One bracket on each side joins a strapping machine's overhanging track frame to its lift carriage, forty a year, indoors in glass dust. Positions are (distance back from the load's middle, height above the frame's middle), in mm. The carriage's upright arm plate has M12 threads at 577 and 695, each at heights 180 and 255, and M10 threads at (45, 149), (180, 179), (315, 209) and (450, 239). Frame members take M8 screws at -48.5, 225 and 637, each at heights -20 and 20. Two guides for a hanging guard need M6 threads 16 either side of 100 and 400, at height -20; a switch needs M5 at 150 and 170, height -36.5, and a sensor box M5 at 462 and 558, height 118. Each side carries 490 N, taken at the load's middle.

Everything here is screwed to one upright plane, so the bracket is a single flat plate. It is 7.94 mm S235, laser-cut, drilled, tapped and painted. With all holes right through, the same piece serves left and right.

The thickness gives the M6 threads nearly eight turns, so guides, switch and sensor box need no nuts behind.

The outline follows the screws. The bottom edge is level at -52, below the switch's screws. The top edge slopes from 146 at the front to 280 at the root, parallel to the row of M10 screws within a fraction of a degree, and leaves about 16 mm of steel above their holes. The plate is therefore deepest at the root, where the moment is greatest. Only the tail behind 720, between heights 60 and 205, follows no screw. It carries nothing, and ending the plate at 720 would save 0.7 kg a piece.

If the four M12 screws had to hold the frame alone, they would see 490 N x 0.636 m = 312 N m. At 70 mm from their centre that is 1.1 kN each. The M10 row relieves them and holds the long front part against the arm plate.

CAD program (build123d, mm):

```python
"""Root bracket."""

from itertools import product as each
from build123d import *

NEAR, FAR = BOTH = (-1, 1)
PLATE = 7.94
HEAVY = 19.05
CLEAR = {4: 4.5, 5: 5.5, 6: 6.6, 8: 9, 10: 11, 12: 13.5, 14: 15.5, 16: 17.5}
PROFILE_W = 30
PORT = 20
OPEN_Y = 600
STRAP_H = -PORT
TRACK_D = 22
IN_Y = OPEN_Y + TRACK_D
REAR_Y = IN_Y + PROFILE_W / 2
BRACKET = [(-65, -52), (670, -52), (670, 60), (795, 60), (795, 205), (720, 205), (720, 280), (530, 280), (-65, 146)]
ROOT_SCREWS = list(each((577, 695), (180, 255)))
STRUT_SCREWS = [(45 + 135 * k, 149 + 30 * k) for k in range(4)]
SIDE_SCREW_Y = 225
NOSE_Y = -58
SENSOR_BOX_Y, SENSOR_BOX_H, SENSOR_BOX_SCREW = 510, 118, 48
HANGER_SCREW = 16
HANGER_TOP = 12
HANGER_YS = (100, 400)
PROXIMITY_SCREWS = [(-10, -26), (10, -26)]
PROXIMITY_GAP = 2.5
RACK_SWITCH_Y, RACK_SWITCH_H = 160, STRAP_H + HANGER_TOP - PROXIMITY_GAP


def holes(d, points):
    """Round holes in a sketch."""
    with Locations(*points):
        Circle(d / 2, mode=Mode.SUBTRACT)


def outline(points, radius=0):
    """A plate's outline through its corners."""
    turn = sum(a[0] * b[1] - b[0] * a[1] for a, b in zip(points, points[1:] + points[:1]))
    shape = Polygon(*(points if turn > 0 else points[::-1]), align=None)
    if radius:
        fillet(shape.vertices(), radius)


NOSE_SCREW_Y = NOSE_Y + HEAVY / 2

with BuildPart() as bracket:
    with BuildSketch():
        outline(BRACKET, 5)
        holes(CLEAR[12], ROOT_SCREWS)
        holes(CLEAR[10], STRUT_SCREWS)
        holes(CLEAR[8], list(each((NOSE_SCREW_Y, SIDE_SCREW_Y, REAR_Y), (-PORT, PORT))))
        holes(6, [(y + k * HANGER_SCREW, STRAP_H) for y in HANGER_YS for k in BOTH])
        holes(5, [(RACK_SWITCH_Y + y, RACK_SWITCH_H + h) for y, h in PROXIMITY_SCREWS] + [(SENSOR_BOX_Y + k * SENSOR_BOX_SCREW, SENSOR_BOX_H) for k in BOTH])
    extrude(amount=PLATE)

result = bracket.part
```
